Design one blade of a two-bladed folding propeller for a training drone. It turns anticlockwise, seen from above.
- The pivot is vertical, 37 mm from the motor's axis. The propeller's disc may be 745 mm across at most.
- Each blade lifts 75 N at 4,600 rpm. The hub is made for an outward pull of up to 2 kN.
- A brass bush, 12.08 mm across and 11.8 long, is pressed into the blade's root. Friction pads 20 mm across bear on the root's top and bottom, 12 mm apart.
- The hub's block faces the pivot at 16 mm. Its corners, 11 mm to each side, must stop the folded blade at 100 to 110 degrees.
- Blades must be alike enough to be paired by their moments, weight times the distance of the centre of gravity from the motor's axis, to within 5 g mm. The shop can't lay up composites.
- Showers, dust, 10 to 40 °C; 4,000 a year.

Moulding gives 4,000 twisted blades that are nearly alike, and glass-filled nylon gives the stiffness. The hole for the bush is then reamed to 12 mm, which leaves 0.08 mm of press.

The blade reaches 333 mm from its pivot, for a disc of 740 mm. Air meets the tip faster than the root, so the pitch falls from 19 degrees near the root to 9 at the tip. Seen from above, the blade narrows from 49 mm at its widest, and the thickness goes down too, which keeps mass away from the tip. The blade rises by nearly 6 mm toward the tip, so that the outward pull works against the lift's bending.

The pull comes to about 1.8 kN. In the neck, 24 x 5.6 mm with rounded edges and an area of 119 mm², that is 15 MPa, before bending. The eye is loaded harder: beside the bore, 126 mm² carry 14 MPa on average, but about 41 MPa at the bore's edge, where the pull turns round the bush. The neck's width also sets the fold stop, at about 107 degrees.

A solid root 12 mm high would sink and leave voids. It is a collar 17.5 mm across in a flat ring 5.8 mm thick and 28 across.

The model, in FreeCAD:

```python
"""Blade CCW."""

import math
import FreeCAD as App
import Part
from FreeCAD import Vector

ROOT_D = 28
ROOT_T = 12
BLADE_BUSH = (12, 8)
ROOT_COLLAR, ROOT_WEB, ROOT_FILLET, ROOT_CROWN = 17.5, 5.8, 0.6, 0.3      # the eye is a tall collar in a flat ring, so that it moulds sound
BLADE_ROWS = [      # from the pivot: station, leading edge, trailing edge, pitch angle, thickness, rise, camber, taper
    (2, 12, -12, 0, 5.6, 0, 0, 0), (17, 12, -12, 0, 5.6, 0, 0, 0), (32, 13.5, -15.5, 11, 5.8, 0, 0.6, 0.25),
    (48, 18, -24, 18.5, 5, -0.6, 1.5, 0.4), (66, 21, -28, 19, 4.4, -1, 2, 0.4), (95, 22, -26.5, 17.5, 4, -0.6, 2, 0.4),
    (130, 22, -23, 15.5, 3.7, 0.2, 1.7, 0.4), (170, 21, -19, 14, 3.3, 0.8, 1.4, 0.4), (215, 19, -15, 12.5, 2.9, 2.2, 1.1, 0.4),
    (260, 17, -11, 11, 2.5, 3.4, 0.8, 0.35), (300, 14, -7, 10, 2.2, 4.6, 0.5, 0.3), (335, 11, -4, 9, 1.9, 5.7, 0.3, 0.25)]
BLADE_L, TIP_R, BLUNT = 333, 9, 0.3      # the edges are left blunt enough to fill


def polar(radius, angle):
    return radius * math.cos(math.radians(angle)), radius * math.sin(math.radians(angle))


def turn(point, angle):
    c, s = polar(1, angle)
    return point[0] * c - point[1] * s, point[0] * s + point[1] * c


def aerofoil(row, t):
    """A point of a blade's section: t is 0 at the leading edge and 180 at the trailing edge."""
    s, lead, trail, pitch, thickness, rise, camber, taper = row
    c, n = polar(1, t)
    half = thickness / 2 * n / math.sqrt(BLUNT + (1 - BLUNT) * n * n) * (1 + taper * c) / (1 + taper * taper)
    y, z = turn(((lead - trail) / 2 / polar(1, pitch)[0] * c, camber * n * n + half), pitch)
    return Vector(s, (lead + trail) / 2 + y, rise + z)


def blade_sections(count=38):
    """Rows at even steps, on smooth curves through the named rows."""
    rows = BLADE_ROWS
    rates = [[(q - p) / (b[0] - a[0]) for p, q in zip(a, b)] for a, b in zip(rows, rows[1:])]
    slopes = [rates[0], *([2 * p * q / (p + q) if p * q > 0 else 0 for p, q in zip(a, b)] for a, b in zip(rates, rates[1:])), rates[-1]]
    sections = []
    for s in (rows[0][0] + (rows[-1][0] - rows[0][0]) * i / (count - 1) for i in range(count)):
        k = max(i for i in range(len(rows) - 1) if rows[i][0] <= s)
        h = rows[k + 1][0] - rows[k][0]
        t = (s - rows[k][0]) / h
        sections.append([(1 + 2 * t) * (1 - t) ** 2 * a + t * (1 - t) ** 2 * h * p + t * t * (3 - 2 * t) * b + t * t * (t - 1) * h * q
                         for a, b, p, q in zip(rows[k], rows[k + 1], slopes[k], slopes[k + 1])])
    return sections


def section_wire(points):
    curve = Part.BSplineCurve()
    curve.interpolate(Points=points, PeriodicFlag=True, Parameters=[float(i) for i in range(len(points) + 1)])
    return Part.Wire([curve.toShape()])


def make_eye():
    r, half, collar = ROOT_D / 2, ROOT_WEB / 2, ROOT_COLLAR / 2
    side = [(0, ROOT_T / 2), (collar - 0.1, ROOT_T / 2), (collar, half), (r - ROOT_CROWN, half)]
    points = [Vector(x, 0, z) for x, z in side[::-1]] + [Vector(x, 0, -z) for x, z in side]
    rim = Part.Arc(points[-1], Vector(r, 0, 0), points[0]).toShape()
    profile = Part.Face(Part.Wire(Part.makePolygon(points).Edges + [rim]))
    eye = profile.revolve(Vector(0, 0, 0), Vector(0, 0, 1), 360)
    corners = [e for e in eye.Edges if isinstance(e.Curve, Part.Circle) and abs(e.Curve.Radius - collar) < 0.01]
    return eye.makeFillet(ROOT_FILLET, corners)


def tip_waste():
    """All that lies beyond the round tip."""
    tip_x, tip_y = BLADE_L - TIP_R, sum(BLADE_ROWS[-1][1:3]) / 2
    z = -15
    points = [Vector(tip_x, tip_y - TIP_R, z), Vector(tip_x, -20, z), Vector(BLADE_L + 10, -20, z),
              Vector(BLADE_L + 10, 20, z), Vector(tip_x, 20, z), Vector(tip_x, tip_y + TIP_R, z)]
    tip = Part.Arc(points[-1], Vector(BLADE_L, tip_y, z), points[0]).toShape()
    return Part.Face(Part.Wire(Part.makePolygon(points).Edges + [tip])).extrude(Vector(0, 0, 30))


def make_blade_ccw():
    sections = [[aerofoil(row, t) for t in range(-90, 270, 15)] for row in blade_sections()]
    blade = Part.makeLoft([section_wire(points) for points in sections], True, False, False, 8)
    blade = blade.fuse(make_eye()).removeSplitter()
    blade = blade.cut(tip_waste())
    return blade.cut(Part.makeCylinder(BLADE_BUSH[0] / 2, 2 * ROOT_T, Vector(0, 0, -ROOT_T)))


result = make_blade_ccw()
Part.show(result)
```
